This cover closes the electronics end of a robot's joint, and fitters take it off for repairs.

Datum: where the joint's axis (z, towards the cover) crosses the axis of the housing's side port (x).
- The housing is a barrel of Ø116. Its rim is a plane that crosses the z axis at 34.5 mm and rises by 23° towards the port.
- A foam gasket, 1.5 mm thick and Ø118.6 seen along z, lies on the rim. It must be squeezed to 1 mm, however hard the screws are tightened.
- Four M3 threads, 7 mm deep and parallel to z, lie at a radius of 51.5 mm, at 45°, 135°, 225° and 315°. Each starts in a Ø6.5 recess whose flat floor is 2 mm below the rim plane.
- A cable sleeve reaches z = 48 on the axis, and wires bend over it up to 58.
- IP54; people may bump into it. 3,000 a year.

PC-ABS is tough, insulates, and needs no paint. At 3,000 a year a mould pays, so the whole shape opens along z: the skirt has 1.5° of draft and the screw wells 0.6°.

The slanted rim makes the skirt deep opposite the port and shallow beside it. The crown crosses the axis at 65.5 mm and leans 7.5° the same way. With a 2.2 mm wall, about 63 mm is left inside, enough for the wires. The edge is rounded, with 18 mm on the far side and 5 mm near the port, where the skirt is short.

Four hollow spigots of 6 mm reach down to the floors of the housing's recesses. They take the screws' force and set the gap at the rim to 1 mm. At its usual 1.2 N m an M3 screw pulls with about 2 kN, which is 104 MPa on a spigot's 19 mm². PC-ABS yields at about 55, so each spigot is a knurled sleeve of zinc-plated steel, 3.4 mm inside and 6 mm long, moulded into the cover. The sleeves go into the mould hot, or the plastic could crack round them as it shrinks. Their 6 mm outside is for the housing's sake: its cast aluminium yields at 90 MPa and, held in by the metal round it, bears about 180 under a sleeve. One of 5 mm would press with 190 MPa on its 10.6 mm² and sink in. At 6 mm the floors bear about 3.4 kN, or 2 N m, which is about the full torque of even a class 12.9 screw. The screw heads sit 6 mm above those floors, in wells that open outward through the skirt. A bead round the rim reaches out to the gasket's outer edge.

A gasket that only passes outside the screws lets water that stands in a well creep past the screw into the housing, and the joint then misses IP54. So the gasket's designer is asked for an eye round each sleeve, 6.5 mm inside and 9.8 mm outside seen along z. The cover's edge is 10 mm wide there, and squeezes the eye onto the rim round the recess. A soft washer under the head won't do: on the 14.7 mm² between head and sleeve the same 2 kN is about 136 MPa, which crushes nylon too.

The part in CadQuery (millimetres):

```python
"""Large cap."""

import math
import cadquery as cq

RIM_SLANT = 23
GASKET_GAP = 1
CAP_DRAFT = 1.5
WELL_DRAFT = 0.6
CAP_GRIP = 6
R, RIM = 58, 34.5
CROWN, LEAN, ROUND_FAR, ROUND_NEAR, BEAD, BEAD_H = 65.5, 7.5, 18, 5, 1.3, 3.5
CAP_R, CAP_ANGLES, CAP_WELL, NOTCH = 51.5, (45, 135, 225, 315), 6.2, (4.2, 11.5)
CAP_WALL, CAP_SPIGOT = 2.2, 6
CLEAR = 3.4


def tan(degrees):
    return math.tan(math.radians(degrees))


def polar(r, degrees):
    return r * math.cos(math.radians(degrees)), r * math.sin(math.radians(degrees))


def rim_z(x):
    return RIM + x * tan(RIM_SLANT)


def cap_seats():
    """Where the cap's spigots bottom in the housing."""
    return [(x, y, rim_z(x) - CAP_SPIGOT / 3) for x, y in (polar(CAP_R, a) for a in CAP_ANGLES)]


def hoop(far, near):
    """The ellipse over two points (x, z) that is a circle when seen along Z."""
    a, b = cq.Vector(far[0], 0, far[1]), cq.Vector(near[0], 0, near[1])
    return cq.Wire.makeEllipse((b - a).Length / 2 + 0.001, (b.x - a.x) / 2,
                               (a + b) * 0.5, (b - a).cross(cq.Vector(0, 1, 0)), b - a)


def cap_body(wall=0.0):
    """A drafted skirt and a leaning crown, with a round that is full at the far side and tight at the port. With wall: the room."""
    def skirt(side, z):
        return side * (R - wall - (z - rim_z(side * R)) * tan(CAP_DRAFT))

    def on_round(side, share):
        radius = (ROUND_NEAR if side > 0 else ROUND_FAR) - wall
        z = CROWN - (wall + radius) * math.hypot(1, tan(LEAN)) + side * (R - wall - radius) * tan(LEAN)
        dx, dz = polar(radius, CAP_DRAFT + share * (90 + side * LEAN - CAP_DRAFT))
        return skirt(side, z) + side * (dx - radius), z + dz

    hoops = [hoop(on_round(-1, k / 6), on_round(1, k / 6)) for k in range(7)]
    foot = hoop(*[(skirt(side, rim_z(side * R) - 4), rim_z(side * R) - 4) for side in (-1, 1)])
    return (
        cq.Workplane(obj=cq.Solid.makeLoft([foot, hoops[0]], True))
        .union(cq.Workplane(obj=cq.Solid.makeLoft(hoops)))
    )


def drafted(r, z0, z1, angle):
    """A round post that is r at z0, and widens upward by the angle."""
    return (
        cq.Workplane("XZ")
        .polyline([(0, z0), (r, z0), (r + (z1 - z0) * tan(angle), z1), (0, z1)])
        .close()
        .revolve()
    )


def outward(angle, r, z):
    """A drafted, round-ended bar that reaches from a cap screw out through the skirt, from z upward."""
    height = 1.5 * CROWN
    top_r = r + height * tan(WELL_DRAFT)
    return (
        cq.Workplane("XY", origin=(0, 0, z))
        .transformed(rotate=(0, 0, angle))
        .center(CAP_R + 5, 0)
        .slot2D(10 + 2 * r, 2 * r)
        .workplane(offset=height)
        .slot2D(10 + 2 * top_r, 2 * top_r)
        .loft(ruled=True)
    )


def cap_outside():
    bead = cq.Solid.makeLoft(
        [hoop(*[(side * r, rim_z(side * r) + h) for side in (-1, 1)])
         for r, h in ((R + BEAD, 0), (R + BEAD - 0.15, BEAD_H), (R - 0.6, BEAD_H + 1.4))], True)
    above_rim = (
        cq.Workplane(cq.Plane((0, 0, RIM), (1, 0, tan(RIM_SLANT)), (-tan(RIM_SLANT), 0, 1)))
        .workplane(offset=GASKET_GAP)
        .box(200, 200, 100, centered=(True, True, False))
    )
    return cap_body().union(cq.Workplane(obj=bead)).intersect(above_rim)


def cap_room():
    room = cap_body(CAP_WALL)
    for angle in CAP_ANGLES:
        room = room.cut(outward(angle, NOTCH[0] + 0.7, 0))
    return room


# A knurled steel sleeve, moulded in; drawn smooth, and as one with the plastic.
cap_spigot = drafted(CAP_SPIGOT / 2, 0, CAP_GRIP, 0)
cap_well = drafted(CAP_WELL / 2, CAP_GRIP, CROWN, WELL_DRAFT)
cap_bore = drafted(CLEAR / 2, 0, CAP_GRIP, 0)  # the steel sleeve's bore has no draft

result = cap_outside().cut(cap_room())
for seat in cap_seats():
    result = result.union(cap_spigot.translate(seat))
for angle, seat in zip(CAP_ANGLES, cap_seats()):
    well = (
        cap_well.union(cap_bore)
        .translate(seat)
        .union(outward(angle, NOTCH[0], CROWN + seat[0] * tan(LEAN) - NOTCH[1]))
    )
    result = result.cut(well)
```
